A robot must notice a missing floor before a wheel reaches it. Four small sensors look straight down, just outside the chassis plate, and each needs a holder.

- Sensor: threaded M12 barrel, 50 mm long, 20 g, upright, clamped by two nuts 18 mm across flats.
- Chassis: two M4 threads in its flat underside, on a line through the sensor's axis, 44 and 60 mm from it.
- The plate's edge comes within 15 mm of the sensor's axis, and one nut sits beside that edge.
- The line points inward at different angles at the left, right, front and rear.
- Load: 20 N from a hand at the sensor.
- Height must be adjustable on the barrel's thread.
- 400 a year.

The threads and the sensor's seat lie in one plane, so a flat strip is enough: 3 mm aluminium, laser-cut, with no folding and no coating.

The strip is 22 mm wide with round ends and 82 mm long. Its width supports the nut, which is 20.8 mm over its corners. That nut reaches 10.4 mm from the axis and clears the chassis edge by more than 3 mm.

A hand's 20 N at 44 mm from the first screw makes 880 N mm. The section there, less the 4.5 mm hole, is 17.5 × 3² / 6 = 26 mm³, so the stress is 34 MPa.

All three holes lie on the centre line. The arm is the same either way up, and one piece serves all four corners. The 12.5 mm hole lets the barrel slide through; the two nuts set its height.

CAD program (OpenSCAD, mm):

```openscad
// Floor sensor arm.

$fn = 96;

FRAME_T = 3;
FLOOR_ARM_HOLES = [[44, 0], [60, 0]];
CLEAR_4 = 4.5;
eps = 0.01;

reach = FLOOR_ARM_HOLES[1][0];
width = 22;

module drill(points, d, depth) {
    for (p = points)
        translate([p[0], p[1], -eps])
            cylinder(d = d, h = depth + 2 * eps);
}

module floor_sensor_arm() {
    difference() {
        linear_extrude(FRAME_T)
            hull()
                for (x = [0, reach])
                    translate([x, 0])
                        circle(d = width);
        drill([[0, 0]], 12.5, FRAME_T);  // M12 sensor
        drill(FLOOR_ARM_HOLES, CLEAR_4, FRAME_T);
    }
}

floor_sensor_arm();
```
